Small wheels on a school model need an axle that a pupil can push in without tools, and that then stays. Zero is the end face of the suspension arm; depths go into the arm.

- Arm, acetal: bore 4.44 mm to a depth of 4.5 mm, narrowing to 3.6 mm at 5.5, which runs on to 10.3. There it opens to 4.44 mm again, and runs out through the arm's back at 13.1.
- Wheel: hub 14 mm long with a 4.58 mm bore, standing 0.2 mm off the arm. It must turn freely, and its hub's end is 8.4 mm across.
- The wheel's outer face lies 3.5 mm beyond its hub; nothing may stand past it.
- Load: a 20 N knock, 7.2 mm out from the arm.
- 42,000 a year.

The pin must bend to snap in and then carry a wheel, so I separate the two jobs.

The full 4.4 mm shank goes 4.5 mm into the arm and takes the load: 20 N x 7.2 mm over 8.4 mm³ is 17 MPa, well within acetal. Behind it a 3.5 mm spigot only holds the pin in. Its barb is 4.2 mm across and snaps behind the ledge at 10.3 mm.

A slit 1.4 mm wide and 7 mm long splits the spigot, and two flats narrow the barb to 2.2 mm. Each leg then bends in by less than 0.4 mm to pass the 3.6 mm neck.

The head is 5.8 mm across and leaves the wheel 0.4 mm of end play. The mould parts along the axis, so head, barb and slit need no slide.

CAD program (build123d, mm):

```python
"""Wheel pin. Its full shank goes on into the socket; the split spigot behind it only keeps it there.

z = 0 is the wheel's middle, 7.2 outside the arm's end face, and z points outward, away from the arm.
PIN_SEAT, PIN_NECK and PIN_SHANK count outward from the side of the tank's tub, 13.3 inside that face and 0.2 behind the arm.
"""

from build123d import *

TRACK_X = 57.5
HUB_END = 7
PIN_D, PIN_HEAD = 4.4, 5.8
SPIGOT_D, PIN_BARB, BARB_FLATS, SLIT_W, SLIT_L = 3.5, 4.2, 2.2, 1.4, 7  # each leg's tip gives 0.6 of its 0.7
PIN_SEAT, PIN_NECK, PIN_SHANK = 3, 7.8, 8.8  # the barb's ledge, and the cone from the pin's spigot to its full shank
TUB_HALF = 37


def outline(corners, radius=0, inset=0):
    """A polygon, drawn in by inset, with round corners."""
    with BuildSketch() as shape:
        Polygon(*corners, align=None)
        if inset:
            offset(amount=-inset, kind=Kind.INTERSECTION)
        if radius:
            fillet(shape.vertices(), radius)
    return shape.sketch


def turned(profile):
    """A half section of (r, z) points, ready to revolve about z."""
    return Plane.XZ * outline(profile)


ledge, neck, shank = (TUB_HALF + depth - TRACK_X for depth in (PIN_SEAT - 0.1, PIN_NECK, PIN_SHANK))
r, tip = SPIGOT_D / 2, ledge - 2.2
with BuildPart() as pin:
    revolve(turned([(0, HUB_END + 2.2), (PIN_HEAD / 2 - 0.7, HUB_END + 2.2), (PIN_HEAD / 2, HUB_END + 1.5), (PIN_HEAD / 2, HUB_END + 0.2),
                    (PIN_D / 2, HUB_END + 0.2), (PIN_D / 2, shank), (r, neck), (r, ledge), (PIN_BARB / 2, ledge), (PIN_BARB / 2, ledge - 0.4),
                    (r - 0.15, tip), (0, tip)]), Axis.Z)
    with BuildSketch(Plane.XZ):  # the slit and two flats let the barb through
        with Locations((0, tip)):
            SlotOverall(2 * SLIT_L, SLIT_W, rotation=90)
    extrude(amount=PIN_HEAD, both=True, mode=Mode.SUBTRACT)
    with Locations((0, 0, tip)):
        with GridLocations(0, BARB_FLATS + 2, 1, 2):
            Box(PIN_HEAD, 2, 2 * (ledge - tip), mode=Mode.SUBTRACT)

result = pin.part
```
